A robot's tool end shows its state by a glowing line all round. The part asked for is that line: it spreads the light of six 4 mm holes, evenly spaced in the bottom of a groove, and keeps splashes out of them. The groove is 6 mm wide and 3 mm deep in an aluminium cylinder of 100 mm diameter, so its bottom measures 94 mm. The part must end flush with the cylinder, and a fitter puts it on over the cylinder's end by hand. Nothing loads it except an occasional knock or a wiping cloth. We need 500 a year.

Light has to pass, water must not, and the ring has to go over a 100 mm edge into a 94 mm groove. A rigid clear plastic ring would have to be split, and the split would leak. Silicone passes and scatters light and stretches easily, so the ring stays whole.

It is made slightly too large for its groove: 6.6 mm wide for 6 mm, and 93.4 mm inside for 94 mm. The sides are squeezed by 9%, which seals them. Squeezed so, a free ring would grow by 5% in diameter, far more than the 0.6% by which this one is stretched, so it is the grip of the groove's sides that keeps it on the bottom. Fitting it over the edge stretches it by 100 / 93.4, or 7%.

Silicone gives way but keeps its volume. With the cylinder's own 100 mm outside, the section would be 3.3 mm thick and 6.6 mm wide; squeezed to 6 mm, it would become 3.6 mm thick and stand 0.6 mm proud of the cylinder all round. So the ring's outside is 98.9 mm: it is 2.75 mm thick when free, and fills the groove just flush.

The section is a plain rectangle. It can be pressed in a simple two-plate mould that parts on the ring's top face, so no flash line runs round the visible outside.

The model, in OpenSCAD:

```openscad
// Light ring, about z. z = 0 lies in the joint that turns the cylinder; the groove's middle is at z = -93.

$fn = 256;

band_r = 50;
light_z = -93;
light_w = 6;
light_t = 3;

// A ring about z, from its half section
module ring(r0, r1, z0, z1) {
    rotate_extrude()
        translate([r0, z0])
            square([r1 - r0, z1 - z0]);
}

// stretched and squeezed in, to seal; its outside then swells by 0.55, and ends flush
ring(band_r - light_t - 0.3, band_r - 0.55, light_z - light_w / 2 - 0.3, light_z + light_w / 2 + 0.3);
```
